- One of two plates that join a launcher rail's rear end to its ground plate, with release hook and pedal between them.
- Datum: the rail's rear end at its top face; x aft, w up, mm.
- Rail: 30 wide under a 60 × 6 top flange. M6 slot nuts can sit at w −21, −51 and −81.
- M6 cross bolts: hook pivot (10, 28), pedal pivot (365, −345), ties (6, −66) and (150, −180), foot block (328, −414) and (391, −404). Spring anchor, M6: (220, −232).
- The ground plate lies 14 below the foot bolts, 9.3° to the rail.
- The pedal's 20 mm peg starts at (270, −385) and swings down 13°; its 10 mm spring stud starts at (253, −322). The plate must stop the pedal both ways.
- Safety pin, 10 mm: (287, −353).
- The rear side of the carriage's 22 mm roller stops at x −37, w 28.
- Load: 0.85 kN forward at the hook pivot; 0.8 kN of foot on the peg.
- 80 a year, outdoors.

Everything here is a hole or an edge in one plane, so the part is a flat laser-cut plate of 4 mm mild steel, painted. It has no bends or countersinks, and one cutting file serves both sides.

The rail's flange is in the way of a straight plate. The outline therefore passes under the flange, rises behind the rail's end, and comes forward again above it as a tower whose front edge stops the roller. The neck behind the rail is about 63 mm wide: 850 N × 31 mm / 2,650 mm³ = 10 MPa. Five screws in three slots spread the hook's tipping moment over the rail.

The peg runs in a curved slot 20.7 mm wide, whose ends stop the pedal at 0 and 13°. The stud's slot is a degree longer at each end, so the thin stud never takes the foot's load. At the peg, 800 N on 4 × 20 mm is 10 MPa.

The foot widens to enclose the pedal's slots, and its lower edge stands on the ground plate.

The model, in OpenSCAD:

```openscad
// Cheek, drawn flat: y is w, up from the rail's top face. The outline and holes count x from the rail's front end; the last step moves the origin to its rear end, 4750 further aft.

$fn = 192;

CLEAR = 6.6; // M6 clearance holes
ELEVATION = 9.3;
SECTION = 1500;
REAR_SECTION = 1750;
RAIL_END = 2 * SECTION + REAR_SECTION;
RAIL_H = 96;
SLOT_WS = [-21, -51, -81]; // 30 series profile, slot 8
LEG_U = 503;
LEG_Y = 32;
LEG_PLATE = [106, 124, 8];
FOOT = [62, 661, -1251]; // point of a spike
LEG_SINK = 16;
SPIKE_L = 105;
SPIKE_TIP = 9;
CHEEK_T = 4;
TOWER_U = 4713;
CHEEK_OUTLINE = [
    [TOWER_U, 1], [TOWER_U, 58, 8], [4800, 58, 14], [4820, -28, 12], [4866, -40, 16],
    [4970, -150, 40], [5100, -284, 30], [5150, -308, 12], [5146, -345, 20]
];
CHEEK_FRONT = [ // the foot is broad enough to house the pedal
    [4976, -300, 60], [4905, -226, 60], [4795, -95, 20], [4672, -95, 6], [4672, -7, 6],
    [RAIL_END + 1, -7], [RAIL_END + 1, 1]
];
CHEEK_SCREWS = [
    [4688, SLOT_WS[0]], [4735, SLOT_WS[0]], [4712, SLOT_WS[1]],
    [4688, SLOT_WS[2]], [4735, SLOT_WS[2]]
];
SPACER_D = 12;
HOOK_AT = [4760, 28];
PEDAL_AT = [5115, -345];
PEDAL_PEG = [-95, -40];
PEDAL_STUD = [-112, 23];
PEDAL_SWING = 13;
PEDAL_LOCK = [-78, -8];
LOCK_D = 10;
CHEEK_SPACERS = [HOOK_AT, PEDAL_AT, [RAIL_END + SPACER_D / 2, -66], [4900, -180]];
ANCHOR_AT = [4970, -232];
NECK_D = 20;
STUD_D = 10;
BLOCK_X = 4976;
BLOCK_L = 90;
BLOCK_BOLTS = [-32, 32];
BLOCK_BOLT_Z = 14;
GROUND_T = 4;

function unit(v) = v / norm(v);
function xy(p) = [p[0], p[1]];

// Points of an arc about c, from angle a to angle b.
function arc(c, r, a, b) =
    let (n = max(2, ceil(abs(b - a) * $fn / 360)))
    [for (i = [0:n]) let (t = a + (b - a) * i / n) c + r * [cos(t), sin(t)]];

// Points of the corner b between a and c, rounded if b has a radius.
function corner(a, b, c) =
    len(b) < 3 ? [b] :
    let (
        at = xy(b),
        r = b[2],
        back = unit(xy(a) - at),
        on = unit(xy(c) - at),
        half = acos(back * on) / 2,
        centre = at + unit(back + on) * r / sin(half),
        p = at + back * r / tan(half) - centre,
        q = at + on * r / tan(half) - centre,
        start = atan2(p[1], p[0]),
        sweep = (atan2(q[1], q[0]) - start + 540) % 360 - 180
    )
    arc(centre, r, start, start + sweep);

// A face in XY through corners [x, y] or [x, y, radius].
module outline(corners) {
    n = len(corners);
    polygon([
        for (i = [0:n - 1])
            each corner(corners[(i + n - 1) % n], corners[i], corners[(i + 1) % n])
    ]);
}

module holes(places, d) {
    for (p = places)
        translate(p) circle(d = d);
}

// The slot that a pin at point, from the pedal's pivot, sweeps; its ends are 0.3 short.
module swing_slot(point, over, d) {
    reach = norm(point);
    swing = PEDAL_SWING / 2 + over;
    chord = reach * sin(swing) - 0.3; // half of it
    rise = reach * (1 - cos(swing));
    r = (chord * chord + rise * rise) / (2 * rise);
    a = asin(chord / r);
    translate(PEDAL_AT)
        rotate(atan2(point[1], point[0]) + PEDAL_SWING / 2)
            translate([reach - r, 0])
                polygon(concat(
                    arc([0, 0], r + d / 2, -a, a),
                    arc(r * [cos(a), sin(a)], d / 2, a, a + 180),
                    arc([0, 0], r - d / 2, a, -a),
                    arc(r * [cos(a), -sin(a)], d / 2, 180 - a, 360 - a)
                ));
}

LEG_TOP = [LEG_U, LEG_Y, -RAIL_H - LEG_PLATE[2]];
LEG_WAY = unit(FOOT - LEG_TOP);
LEG_REACH = norm(FOOT - LEG_TOP);
LEG_L = round(LEG_REACH - LEG_SINK - SPIKE_L);
SPIKE_END = LEG_TOP + LEG_WAY * (LEG_SINK + LEG_L + SPIKE_L);
UP = [-sin(ELEVATION), 0, cos(ELEVATION)];
RAIL_Z = SPIKE_TIP / 2 * norm(cross(LEG_WAY, UP)) - SPIKE_END * UP;

// [u, w] of a place given from the floor.
function on_rail(x, z) = [
    x * cos(ELEVATION) - (z - RAIL_Z) * sin(ELEVATION),
    x * sin(ELEVATION) + (z - RAIL_Z) * cos(ELEVATION)
];

CHEEK_FEET = [for (x = [BLOCK_L / 2 + 16, -BLOCK_L / 2 - 58]) on_rail(BLOCK_X + x, GROUND_T)];
FOOT_BOLTS = [for (x = BLOCK_BOLTS) on_rail(BLOCK_X + x, GROUND_T + BLOCK_BOLT_Z)];

module cheek() {
    linear_extrude(height = CHEEK_T)
        difference() {
            outline(concat(CHEEK_OUTLINE, CHEEK_FEET, CHEEK_FRONT));
            holes(concat(CHEEK_SCREWS, CHEEK_SPACERS, FOOT_BOLTS, [ANCHOR_AT]), CLEAR);
            holes([PEDAL_AT + PEDAL_LOCK], LOCK_D + 0.3);
            // the peg's slot stops the pedal both ways
            swing_slot(PEDAL_PEG, 0, NECK_D + 0.7);
            swing_slot(PEDAL_STUD, 1, STUD_D + 0.7);
        }
}

translate([-RAIL_END, 0, 0]) cheek();
```
